An energy chain hangs beside a hoist and feeds its moving carriage. One leg of the chain is fixed. It must not sway sideways as the carriage runs at 0.3 m/s, and it needs a back to lie against.

The chain is 90 mm wide and its links are 35 mm high. Heights are from the floor. The fixed end's bracket is at 1,320 mm, held by two M6 countersunk bolts, 64 mm apart and central, with nuts behind. The chain's bend travels between 345 and 1,255 mm. Above the bracket the loose cables need guiding up to about 1,600 mm.

A 40 mm square steel post stands alongside for the full height, and the part will be welded to it. The load is just the chain, 0.9 kg, and its cables. Damp hall; 20 a year.

What keeps a flat chain straight is a shallow trough, so this is a folded channel, open toward the moving leg. Inside it is 93 mm wide, which leaves the 90 mm chain 1.5 mm of play on each side. The flanges are 35 mm high outside and end 1.5 mm below the links' tops.

It runs from 260 to 1,600 mm, a length of 1,340 mm, and so covers the fixed leg and the cables above it. Two 6.6 mm holes for the bracket lie 1,060 mm above its lower end.

The load is slight and the post stiffens it, so 1.5 mm sheet will do. Mild steel S235 welds readily to the post; both are painted afterwards. Laser cutting and two folds need no special tools for 20 a year.

The model, in build123d:

```python
"""Loop guide. It is drawn lying along x, its upper end toward +x; x = 0 is 930 mm above the floor.
The back's outer face is on z = 0, and the flanges point toward +z, to the moving leg."""

from build123d import *

SIDES = (-1, 1)
CLEAR = {4: 4.5, 5: 5.5, 6: 6.6, 8: 9, 10: 11, 12: 13.5, 14: 15.5, 16: 17.5}
BEAM_Z = 1410
LINK = (35, 5, 45)
END_L = 30
END_INSET = 13
TROUGH_T, TROUGH_PLAY = 1.5, 1.5  # the sheet of the chains' guides, and their play on each side
TRANSFER_LOOP, HOIST_LOOP = dict(width=50, r=65, legs=(1, 19)), dict(width=90, r=95, legs=(10, 12))
TROUGH, LOOP_GUIDE = [(loop["width"] + 2 * (TROUGH_T + TROUGH_PLAY), LINK[0], TROUGH_T) for loop in (TRANSFER_LOOP, HOIST_LOOP)]
LOOP_GUIDE_Z = (260, 1600)
LOOP_Z = BEAM_Z - END_L / 2 - HOIST_LOOP["legs"][1] * LINK[2]
LOOP_END_Z = LOOP_Z + HOIST_LOOP["legs"][0] * LINK[2] + END_L / 2
Z = Vector(0, 0, 1)
CUT = Mode.SUBTRACT


def rod(start, way, d, length):
    return Solid.make_cylinder(d / 2, length, Plane(start, z_dir=way))


def end_holes(loop):
    return [s * (loop["width"] / 2 - END_INSET) for s in SIDES]


LOOP_GUIDE_L, LOOP_GUIDE_MID = LOOP_GUIDE_Z[1] - LOOP_GUIDE_Z[0], sum(LOOP_GUIDE_Z) / 2
length = LOOP_GUIDE_L
section = LOOP_GUIDE
cuts = [rod((LOOP_END_Z - LOOP_GUIDE_MID, u, 0), Z, CLEAR[6], TROUGH_T) for u in end_holes(HOIST_LOOP)]

w, h, t = section
with BuildPart() as piece:
    with BuildSketch(Plane.YZ):
        with Locations((0, h)):
            RectangleRounded(w, 2 * h, 2 * t)
            RectangleRounded(w - 2 * t, 2 * (h - t), t, mode=CUT)
            Rectangle(w, h, align=(Align.CENTER, Align.MIN), mode=CUT)
    extrude(amount=length / 2, both=True)
    if cuts:
        add(list(cuts), mode=CUT)

result = piece.part
```
